Design the small pulley of a belt drive inside a robot's elbow. The belt is HTD 5M, 9 mm wide. It drives a 36-tooth pulley 61.8 mm away, and the drive must reduce 1.5 to 1.

The motor's shaft is 11 mm in diameter and ends 26 mm above the motor's face, with a parallel key 4 mm wide. A mounting plate covers the face up to 4.8 mm. The belt runs from 14.8 to 23.8 mm above the face. The large pulley has a flange on the side away from the motor only.

The motor gives 0.64 N·m, three times that at peak, and turns at up to 4,700 rpm with constant reversals. The belt is set to 55 N in each span. The pulley must come off the shaft for service. The space is dry and closed; 300 are needed a year.

The ratio gives 36 / 1.5 = 24 teeth, a pitch diameter of 38.2 mm. Peak torque then pulls the belt with 1.92 / 0.0191 = 100 N, a light load, so 6061-T6 aluminium is strong enough and keeps the inertia low for reversals. The blank is turned, the tooth grooves are cut, and the keyway is broached.

The pulley is 13 mm long: a 2 mm flange and 11 mm of teeth, which gives the 9 mm belt 1 mm on each side. One flange, 43 mm across, is enough. It sits on the motor's side, and the large pulley's flange guards the other, so the belt can be slipped on from the open end.

The key carries 1.92 / 0.0055 = 350 N, less than 20 MPa on its flank. An M4 set screw bears on the key, holds the pulley in place and leaves the shaft unmarked.

CAD program (CadQuery, mm):

```python
"""J4 motor pulley. Its flanged end lies on z = 0, which is 11.8 mm above the motor's face; z points to the end of the shaft."""

import math
import cadquery as cq

LEAD_IN = 0.3
BELT_PITCH = 5
GROOVE = 3.2
GROOVE_DEPTH = 2.1
PULLEY_WIDTH, PULLEY_FLANGE = 13, 2
PULLEY_RIM = 3  # of a flange over the teeth
MOTOR_TEETH = 24
MOTOR_SHAFT = 11


def key_size(shaft):
    """Width of a parallel key to DIN 6885, and how far its keyway reaches from the axis."""
    width, depth = next((w, t) for top, w, t in ((8, 3, 1.4), (10, 3, 1.4), (12, 4, 1.8), (17, 5, 2.3), (40, 6, 2.8)) if shaft <= top)
    return width, shaft / 2 + depth


def tip_radius(teeth):
    return round(teeth * BELT_PITCH / math.pi / 2 - 0.57, 2)


SET_SCREW, SET_SCREW_Z = 4, 7.5  # bears on the key


def pulley(teeth, shaft, rim=PULLEY_RIM):
    """A toothed pulley with one flange, a keyway and a set screw."""
    tip = tip_radius(teeth)
    flange = tip + rim
    bore = shaft / 2
    width, reach = key_size(shaft)

    body = (
        cq.Workplane("XZ")
        .polyline([
            (flange - LEAD_IN, 0),
            (flange, LEAD_IN),
            (flange, PULLEY_FLANGE - LEAD_IN),
            (flange - LEAD_IN, PULLEY_FLANGE),
            (tip, PULLEY_FLANGE),
            (tip, PULLEY_WIDTH - LEAD_IN),
            (tip - LEAD_IN, PULLEY_WIDTH),
            (bore + LEAD_IN, PULLEY_WIDTH),
            (bore, PULLEY_WIDTH - LEAD_IN),
            (bore, LEAD_IN),
            (bore + LEAD_IN, 0),
        ])
        .close()
        .revolve(360, (0, 0, 0), (0, 1, 0))
    )
    grooves = (
        cq.Workplane("XY", origin=(0, 0, PULLEY_FLANGE))
        .polarArray(tip - GROOVE_DEPTH + GROOVE / 2 + 1, 0, 360, teeth)
        .slot2D(2 + GROOVE, GROOVE)
        .extrude(PULLEY_WIDTH)
    )
    keyway = cq.Workplane("XY").box(reach, width, PULLEY_WIDTH, centered=(False, True, False))
    set_screw = cq.Workplane("YZ", origin=(0, 0, SET_SCREW_Z)).circle(SET_SCREW / 2).extrude(tip + 1)
    return body.cut(grooves).cut(keyway).cut(set_screw)


result = pulley(MOTOR_TEETH, MOTOR_SHAFT)
```
